Customers pull this container out of a quadcopter's tail with a fingernail. With x from the centre line, y to the nose and z up from the feet, its bay is 22.3 mm wide from z 11.25 to 21.3, opens at the tail near y -42 and stops the container at y 17.5; 45° ribs fill the bay's lower corners by 1.3 mm, and a sprung ridge, 6 mm wide and 0.85 mm high, rises from the floor at y 12.7 to 15.5 and lets go at about 5 N. Inside go a pouch cell of 19 x 30 x 7 mm with its front at y 9.6, which may swell by 0.9 mm, and an upright contact board of 19.4 x 7.5 x 0.8 mm at y 11.5 whose 7.6 x 3.6 mm socket faces the nose at z 16; a lid closes it at z 20.2, and 200,000 are needed a year.

The tray protects a soft cell from hands and is its own slide, so it is a stiff ABS tub with 0.9 mm walls. At 21.9 mm wide it has 0.2 mm a side in the bay. Its lower edges are chamfered by 1.3 mm to pass the corner ribs; upside down, the nearly square upper edges hit them.

The floor has a 7 mm wide slot whose front edge rests on the ridge's steep face. A chamfer under the nose leads the tray in, and a tab on the tail plate hangs to z 8.7, below the bay's floor, for the fingernail.

Inside, a wall behind the cell leaves it a 31 mm pocket, ribs hold the contact board upright, and a guard stands between the cell's tabs. The depth of 7.95 mm leaves 0.95 mm for swelling. All of it opens upward, so the mould needs no slides.

CAD program (FreeCAD, mm):

```python
"""Battery tray."""

import math
import FreeCAD as App
import Part
from FreeCAD import Vector

WALL = 1.05
DRAFT, RIB_DRAFT = 1.5, 0.6
SHUT_OFF = 3  # the lean of an opening's edges, along which the mould's halves shut on each other
INSIDE_R = 0.5
RIB_R = 0.2
BELLY = 10.2
FLOOR = BELLY + WALL
WAIST = 13.5
TAIL_Y, TAIL_CORNER_Y, TAIL_R = -42.6, -41.1, 80
SLIP = 0.1
CASE_W, CASE_LOW, CASE_HIGH, CASE_WALL = 21.9, FLOOR + 0.1, 21.2, 0.9
LID_T = 1
CASE_RIM, CASE_FLOOR = CASE_HIGH - LID_T, CASE_LOW + CASE_WALL
ENTRY, ENTRY_ANGLE = 0.5, 30  # the chamfers under the case's nose and on the bay's sill
CASE_FACE_Y, CASE_FRONT, CASE_R, END_PLATE_T, END_PLATE_LOW = -43.7, 17.5, 1.6, 1.1, 10.8
GRIP_W, GRIP_TIP_W, GRIP_LOW = 8.4, 5, 8.7
BAY_X = 11.15
BAY_MOUTH_Y = -39.8
KEY = 1.3
KEY_INSIDE = 0.75
CATCH_Y = 12.7
CATCH_H, CATCH_LAND, CATCH_HOLD, CATCH_SPAN = 0.85, 0.3, 40, 6  # the ridge: height, top, slope of the front face, which holds, width
CATCH_RAMP = CATCH_H / math.tan(math.radians(ENTRY_ANGLE))  # its lead-in, toward the tail
CATCH_L = CATCH_RAMP + CATCH_LAND + CATCH_H / math.tan(math.radians(CATCH_HOLD))
CELL_FRONT = 9.6
CELL_POCKET = 31
CELL_TAB_X = 6
CELL_TAB_W = 3
CONTACT_W = 19.4
CONTACT_H = 7.5
CONTACT_Y = 11.5
PLUG_Z = CASE_FLOOR + CONTACT_H / 2
PLUG_W = 7.6
PLUG_H = 3.6
BOARD_T = 0.8


def lean(height, angle):
    return height * math.tan(math.radians(angle))


def whole(half):
    """A right half outline and its mirror image, anticlockwise."""
    return [*half, *((-p[0], *p[1:]) for p in reversed(half) if p[0])]


def rounded(corners):
    """A closed wire through corners, each given as a point and the radius that rounds it."""
    bends = []
    for (a, _), (b, radius), (c, _) in zip(corners[-1:] + corners, corners, corners[1:] + corners[:1]):
        u, v = (b - a).normalize(), (c - b).normalize()
        half_turn = u.getAngle(v) / 2
        reach = radius * math.tan(half_turn)
        middle = b + (v - u).normalize() * (radius / math.cos(half_turn) - radius)
        bends.append((b - u * reach, middle, b + v * reach, radius))
    edges = []
    for (start, middle, end, radius), following in zip(bends, bends[1:] + bends[:1]):
        if radius:
            edges.append(Part.Arc(start, middle, end).toShape())
        edges.append(Part.LineSegment(end, following[0]).toShape())
    return Part.Wire(edges)


def profile(points, z, inset=0.0):
    """The wire of an anticlockwise outline at height z, moved in by inset."""
    corners = []
    for a, b, c in zip(points[-1:] + points, points, points[1:] + points[:1]):
        a, corner, c = (Vector(p[0], p[1], z) for p in (a, b, c))
        u, v = (corner - a).normalize(), (c - corner).normalize()
        corner = corner + Vector(-u.y - v.y, u.x + v.x, 0) * (inset / (1 + u.dot(v)))
        corners.append((corner, b[2] - inset if len(b) > 2 else 0))
    return rounded(corners)


def stack(points, *levels):
    """A ruled solid through one outline at several (height, inset)."""
    return Part.makeLoft([profile(points, z, inset) for z, inset in levels], True, True)


def block(x0, x1, y0, y1, z0, z1, draft=0.0):
    """A box with its sizes at z0; the sides lean in toward z1 by the draft."""
    (y0, y1), off = sorted((y0, y1)), lean(z1 - z0, draft)
    # The wedge narrows along y, so it is made lying down and then turned up
    wedge = Part.makeWedge(x0, z0, -y1, -y1 + off, x0 + off, x1, z1, -y0, -y0 - off, x1 - off)
    return wedge.rotated(Vector(0, 0, 0), Vector(1, 0, 0), 90)


def prism(section, along):
    """A closed section, extruded."""
    return Part.Face(Part.makePolygon(section + section[:1])).extrude(along)


def corner_fill(x, z, size, y0, y1, beyond):
    """A prism along y whose 45 degree face cuts size off the lower right corner (x, z); it runs on outward to x = beyond, and a little downward."""
    section = [(x - size - 0.3, z - 0.3), (beyond, z - 0.3), (beyond, z + size), (x, z + size)]
    return prism([Vector(u, y0, v) for u, v in section], Vector(0, y1 - y0, 0))


def both(solid):
    """A feature of the right side, and the same on the left."""
    return [solid, solid.mirror(Vector(0, 0, 0), Vector(1, 0, 0))]


def entry_chamfer(y, z, along, up):
    """What a lead-in takes off an edge across the battery's way at (y, z); the material lies toward along in y and toward up in z."""
    run = ENTRY / math.tan(math.radians(ENTRY_ANGLE))
    section = [(y - along * run, z + up * 2 * ENTRY), (y - along * run, z - up * ENTRY), (y + along * 2 * run, z - up * ENTRY)]
    return prism([Vector(-BAY_X, u, v) for u, v in section], Vector(2 * BAY_X, 0, 0))


def end_face(y, half, depth):
    """Outline of a piece that closes the tail: its face is curved like the tail and stands at y; depth is its thickness at the sides."""
    slope = (TAIL_CORNER_Y - TAIL_Y) / WAIST
    return [(0, y, 0.9 * min(half / slope, TAIL_R)), (half, y + half * slope), (half, y + half * slope + depth)]


def case_plan(face_y, *rear_r):
    """Outline of the battery case, from a curved rear end, whose corners may be rounded, to its front."""
    middle, corner, _ = end_face(face_y, CASE_W / 2, 0)
    return whole([middle, (*corner, *rear_r), (CASE_W / 2, CASE_FRONT, CASE_R)])


def tray_rooms():
    """The tray's inside, the notch for its socket, and the slot for the bay's catch, whose front edge rests on the ridge's steep face."""
    inside = stack(
        case_plan(CASE_FACE_Y + END_PLATE_T - CASE_WALL, CASE_R),
        (CASE_FLOOR, CASE_WALL + lean(CASE_RIM - CASE_FLOOR, RIB_DRAFT)),
        (CASE_HIGH + 1, CASE_WALL - lean(LID_T + 1, RIB_DRAFT)),
    )
    inside = inside.makeFillet(INSIDE_R, [e for e in inside.Edges if e.CenterOfMass.z < CASE_FLOOR + 0.01])
    socket = block(-PLUG_W / 2 - 0.1, PLUG_W / 2 + 0.1, CASE_FRONT - 2, CASE_FRONT + 0.5, PLUG_Z - PLUG_H / 2 - SLIP, CASE_HIGH, -SHUT_OFF)
    slot = block(-CATCH_SPAN / 2 - 0.5, CATCH_SPAN / 2 + 0.5, CATCH_Y, CATCH_Y + CATCH_L - lean(CASE_LOW - FLOOR, 90 - CATCH_HOLD), CASE_LOW, CASE_FLOOR + 0.5)
    return [inside, socket, slot]


def add_rib(body, rib, radius):
    """The body with a rib, rounded where the two meet."""
    joined = body.fuse(rib).removeSplitter()
    seam = []
    for edge in joined.Edges:
        middle = Part.Vertex(edge.valueAt((edge.FirstParameter + edge.LastParameter) / 2))
        if all(shape.distToShape(middle)[0] < 1e-3 for shape in (rib, body)):
            seam.append(edge)
    return joined.makeFillet(radius, seam)


# End plate, cut away each side of the finger tab
tray = stack(
    whole(end_face(CASE_FACE_Y, CASE_W / 2 + 0.1, END_PLATE_T)),
    (GRIP_LOW - 0.5, lean(CASE_RIM - GRIP_LOW + 0.5, RIB_DRAFT)),
    (CASE_RIM, 0),
    (CASE_HIGH, lean(LID_T, DRAFT)),
)
tab = [(GRIP_W / 2, END_PLATE_LOW), (GRIP_TIP_W / 2, GRIP_LOW), (-GRIP_TIP_W / 2, GRIP_LOW), (-GRIP_W / 2, END_PLATE_LOW)]
under = [(-CASE_W, END_PLATE_LOW), (-CASE_W, 0), (CASE_W, 0), (CASE_W, END_PLATE_LOW), *tab]
under = rounded([(Vector(x, CASE_FACE_Y - 1, z), 1.4 if abs(x) < GRIP_W else 0) for x, z in under])
tray = tray.cut(Part.Face(under).extrude(Vector(0, 5, 0))).removeSplitter()

# Tub
tub = stack(case_plan(CASE_FACE_Y + 0.5), (CASE_LOW, lean(CASE_RIM - CASE_LOW, RIB_DRAFT)), (CASE_RIM, 0))
tray = tray.fuse(tub).removeSplitter()
tray = tray.cut(tray_rooms()).removeSplitter()
tray = tray.fuse(both(corner_fill(CASE_W / 2 - CASE_WALL - 0.05, CASE_FLOOR, KEY_INSIDE, CASE_FACE_Y + 1.7, CASE_FRONT - 1, CASE_W / 2 - 0.5))).removeSplitter()
tray = tray.cut(both(corner_fill(CASE_W / 2, CASE_LOW, KEY, BAY_MOUTH_Y, CASE_FRONT + 1, CASE_W))).removeSplitter()
tray = tray.cut(entry_chamfer(CASE_FRONT, CASE_LOW, -1, 1)).removeSplitter()

# A wall behind the cell, a guard between its tabs, and the slot for the protection board
foot, front, side = CASE_FLOOR - 0.1, CELL_FRONT + 0.2, CASE_W / 2 - 0.6
back, guard = front - CELL_POCKET, CELL_TAB_X - CELL_TAB_W / 2 - 0.5
tray = add_rib(tray, block(-side, side, back - WALL - 0.1, back, foot, PLUG_Z + 1, RIB_DRAFT), INSIDE_R)
rib_end = CONTACT_W / 2 - 0.9
ribs = [
    block(x0, x1, y, y + way * WALL, foot, PLUG_Z + 2, RIB_DRAFT)
    for y, way in ((CONTACT_Y - SLIP, -1), (CONTACT_Y + BOARD_T + SLIP, 1))
    for x0, x1 in ((rib_end, side), (-side, -rib_end))
]
for rib in (block(-guard, guard, front, front + WALL + 0.1, foot, PLUG_Z + 2, RIB_DRAFT), *ribs):
    tray = add_rib(tray, rib, RIB_R)

result = tray
Part.show(result)
```
